A welding torch hangs on a bracket, and this part joins that bracket to the robot's tool flange. Measured from the flange's face and axis, the flange offers a 63 mm pilot 6 mm long, seven M6 threads 8 mm deep on a 50 mm circle and a 6 mm dowel at the bottom of that circle, all eight 45 degrees apart. The dowel stands out 5.2 mm. Behind the pilot stands a 72 mm rim with a calibration notch, which must not be touched.

The bracket bolts down on a flat that faces up, 22 mm above the axis and 29 to 45 mm ahead, with two M6 screws 14 mm apart at 37 mm. Torch and tracker, about 3 kg, pull with 90 N at 3 g from any side, about 150 mm beyond that joint, so 14 Nm. There is spatter and frequent torch work. The yearly number is 900.

Nearly every face here is round about the flange's axis, so I turn it from 6061-T6 and mill the rest.

A skirt reaches back 5 mm over the 63 mm pilot and centres the adapter. It ends 1 mm short of the rim. A hole of 6.05 mm slides over the flange's dowel and sets the angle.

The plate is 10 mm thick and held by four M6 screws. A 56 mm hub stands on it and would cover most of each screw head, so four slots 12 mm wide run down its sides for heads and key.

The top of the hub is milled to the flat 22 mm above the axis, with two threads 13 mm deep. The flat is 16 mm long. Two screws at 8 kN each, 8 mm from its edge, resist 128 Nm before the bracket lifts. Sideways is tighter: friction holds 2 x 8,000 x 0.15 x 0.007 = 17 Nm against 14, a thin margin that a load test must confirm.

The model, in FreeCAD:

```python
"""Adapter. z runs ahead along the flange's axis, with the flange's face at z = 153; y points up."""

import math
import FreeCAD as App
import Part
from FreeCAD import Vector

HAND_LENGTH = 153
PITCH = {3: 0.5, 4: 0.7, 5: 0.8, 6: 1, 8: 1.25, 10: 1.5, 12: 1.5, 16: 2, 20: 1.5, 36: 1.5}
CLEAR = {3: 3.4, 4: 4.5, 5: 5.5, 6: 6.6, 8: 9, 10: 11}
LEAD_IN = 0.5
DOWEL_SLIP = 0.05  # a dowel is pressed into one piece and slides in the other
FLANGE_PILOT = 63
FLANGE_FIT_L = 6
FLANGE_BOLTS = 50
FLANGE_D = 72
FLANGE_RIM = HAND_LENGTH - FLANGE_FIT_L
ADAPTER_T, ADAPTER_HUB, ADAPTER_MOUTH, ADAPTER_END, ADAPTER_FLAT = 10, 56, FLANGE_RIM + 1, 198, 22
BRACKET_TOP = 182
UP = Vector(0, 0, 1)


def polar(r, angle):
    return r * math.cos(math.radians(angle)), r * math.sin(math.radians(angle))


def circle(d, count, start=0):
    return [polar(d / 2, start + 360 * k / count) for k in range(count)]


def turned(profile):
    """Revolves a profile of (radius, z) about z."""
    points = [Vector(r, 0, z) for r, z in profile]
    return Part.Face(Part.makePolygon(points + points[:1])).revolve(Vector(0, 0, 0), UP, 360)


def drilled_depth(d, depth, kind):
    return depth + {"tap": 2 * PITCH.get(d, 0), "ream": 0.8}.get(kind, 0)


def drill(shape, spots, into, d, depth, kind="clear"):
    for spot in spots:
        shape = shape.cut(Part.makeCylinder(d / 2, depth, spot, into))
        if kind in ("tap", "ream"):
            core = d - PITCH[d] if kind == "tap" else d - 0.2
            shape = shape.cut(Part.makeCylinder(core / 2, drilled_depth(d, depth, kind), spot, into))
    return shape


ADAPTER_SPOTS = [Vector(-7, ADAPTER_FLAT, 190), Vector(7, ADAPTER_FLAT, 190)]
FLANGE_SPOTS = [Vector(x, y, HAND_LENGTH) for x, y in circle(FLANGE_BOLTS, 4, 45)]
DOWEL_SPOT = Vector(0, -FLANGE_BOLTS / 2, HAND_LENGTH)
DOWEL_D = 6 + DOWEL_SLIP

ADAPTER = [(0, HAND_LENGTH), (FLANGE_PILOT / 2, HAND_LENGTH), (FLANGE_PILOT / 2, ADAPTER_MOUTH + LEAD_IN), (FLANGE_PILOT / 2 + LEAD_IN, ADAPTER_MOUTH), (FLANGE_D / 2, ADAPTER_MOUTH),
           (FLANGE_D / 2, HAND_LENGTH + ADAPTER_T - 1), (FLANGE_D / 2 - 1, HAND_LENGTH + ADAPTER_T), (ADAPTER_HUB / 2, HAND_LENGTH + ADAPTER_T),
           (ADAPTER_HUB / 2, ADAPTER_END - 1), (ADAPTER_HUB / 2 - 1, ADAPTER_END), (0, ADAPTER_END)]

part = turned(ADAPTER)

# room for the flange's bolt heads, open to the hub's outside
z = HAND_LENGTH + ADAPTER_T
x0, x1, r = FLANGE_BOLTS / 2, FLANGE_D / 2, 6
arc = Part.Arc(Vector(x0, r, z), Vector(x0 - r, 0, z), Vector(x0, -r, z)).toShape()
sides = Part.makePolygon([Vector(x0, -r, z), Vector(x1, -r, z), Vector(x1, r, z), Vector(x0, r, z)])
slot = Part.Face(Part.Wire([arc] + sides.Edges)).extrude(Vector(0, 0, ADAPTER_END - z))
for angle in (45, 135, 225, 315):
    tool = slot.copy()
    tool.rotate(Vector(0, 0, 0), UP, angle)
    part = part.cut(tool)

# the bracket's flat
part = part.cut(Part.makeBox(ADAPTER_HUB, 20, ADAPTER_END - BRACKET_TOP, Vector(-ADAPTER_HUB / 2, ADAPTER_FLAT, BRACKET_TOP)))

# the dowel's lead-in
part = part.cut(Part.makeCone(DOWEL_D / 2 + LEAD_IN, DOWEL_D / 2, LEAD_IN, DOWEL_SPOT, UP))

part = drill(part, FLANGE_SPOTS, UP, CLEAR[6], ADAPTER_T)
part = drill(part, [DOWEL_SPOT], UP, DOWEL_D, 5.5, "ream")
part = drill(part, ADAPTER_SPOTS, Vector(0, -1, 0), 6, 13, "tap")

result = part.removeSplitter()
Part.show(result)
```
